When a water cannon has no power, a firefighter turns its worm drives by hand, wearing gloves. This is the grip for that, on both axes: 200 a year. Distances are from the outer face of the cover that the worm's stem comes through.

- Stem: 11.95 mm h8, ends at 20 mm, with a flat 5 mm from its axis from 4 mm to the end.
- Four screw heads stand 5 mm high on the cover, on a 44 mm square.
- Torque by hand, with the water off: about 3 N m, both ways.
- It turns with the worm whenever the motor runs, so nothing on it may catch a sleeve or a cable.
- Must come off for changing the shaft seal.
- Rain, grit and spray.

3 N m on a 54 mm grip needs about 110 N at the rim, which a gloved hand can give. A crank would need less, but it would swing round with the motor and catch things.

I turn the knob from 6061-T6 and anodise it. A 26 mm hub starts 2 mm above the cover and carries the grip from 14 to 26 mm. The grip thus stands 9 mm clear of the screw heads.

Eight scallops, cut with a 16 mm tool, go 4 mm into the rim and give wet gloves a hold. Left sharp, their edges could catch a sleeve or cut a glove as the knob turns: they need at least 0.5 mm off all round, and chamfers turned on the rim alone don't reach into the scallops. So I round the scallops' corners with the rim to 3 mm, and mill a chamfer along the whole outline, in and out of the scallops: 2 mm on the outer face, 1 mm on the face toward the cover. The 3 mm leaves the corners round inside the larger chamfer too. All this is done before the knob is anodised.

The bore is 12 mm H8 and runs right through. One M5 set screw in the hub, 8 mm above the cover, presses on the stem's flat. It drives positively both ways, and one key takes the knob off. The hub's 7 mm wall gives that screw its thread.

The part in FreeCAD (millimetres):

```python
"""Hand knob. z runs outward along the worm from its middle; the cover's outer face lies at z = 69."""

import math
import FreeCAD as App
import Part
from FreeCAD import Vector

KNOB_D = 54
KNOB_HUB = 26
KNOB_BORE = 12
KNOB_START = 71
KNOB_END = 95
KNOB_GRIP = 12
KNOB_SCALLOP = 16
KNOB_CORNER = 3  # more than the chamfers that run round it


def polar(radius, angle):
    """A point on the underside of the grip."""
    return Vector(radius * math.cos(angle), radius * math.sin(angle), KNOB_END - KNOB_GRIP)


def arc(start, middle, end):
    return Part.Arc(start, middle, end).toShape()


def grip_outline():
    """The round grip with eight scallops and rounded corners between them."""
    rim, scallop = KNOB_D / 2, KNOB_SCALLOP / 2
    pitch = math.radians(45)
    away = rim + 4  # from the axis to the middle of a scallop
    inner, reach = rim - KNOB_CORNER, scallop + KNOB_CORNER
    # angle between the middle of a scallop and the middle of its corner rounding
    spread = math.acos((inner**2 + away**2 - reach**2) / (2 * inner * away))
    edges = []
    for k in range(8):
        angle = (k + 0.5) * pitch
        centre = polar(away, angle)
        corners = []
        for side in (angle - spread, angle + spread):
            middle = polar(inner, side)
            outer = polar(rim, side)
            touch = middle + (centre - middle) * (KNOB_CORNER / reach)
            crown = middle + ((outer - middle) + (touch - middle)).normalize() * KNOB_CORNER
            corners.append((outer, crown, touch))
        (outer1, crown1, touch1), (outer2, crown2, touch2) = corners
        edges += [
            arc(outer1, crown1, touch1),
            arc(touch1, polar(away - scallop, angle), touch2),
            arc(touch2, crown2, outer2),
            arc(outer2, polar(rim, angle + pitch / 2), polar(rim, angle + pitch - spread)),
        ]
    return Part.Face(Part.Wire(edges))


def edges_at(shape, z):
    """The edges that lie level at height z."""
    return [e for e in shape.Edges if abs(e.CenterOfMass.z - z) < 0.01]


def make_hand_knob():
    knob = grip_outline().extrude(Vector(0, 0, KNOB_GRIP))
    # both chamfers follow the scallops, so no sharp edge meets a glove
    knob = knob.makeChamfer(1, edges_at(knob, KNOB_END - KNOB_GRIP))
    knob = knob.makeChamfer(2, edges_at(knob, KNOB_END))

    hub = Part.makeCylinder(KNOB_HUB / 2, KNOB_END - KNOB_GRIP - KNOB_START, Vector(0, 0, KNOB_START))
    hub = hub.makeChamfer(1, edges_at(hub, KNOB_START))
    knob = knob.fuse(hub).removeSplitter()

    bore = Part.makeCylinder(KNOB_BORE / 2, KNOB_END - KNOB_START, Vector(0, 0, KNOB_START))
    cross_hole = Part.makeCylinder(5 / 2, 9, Vector(KNOB_HUB / 2, 0, KNOB_START + 6), Vector(-1, 0, 0))
    return knob.cut(bore).cut(cross_hole)


result = make_hand_knob()
Part.show(result)
```
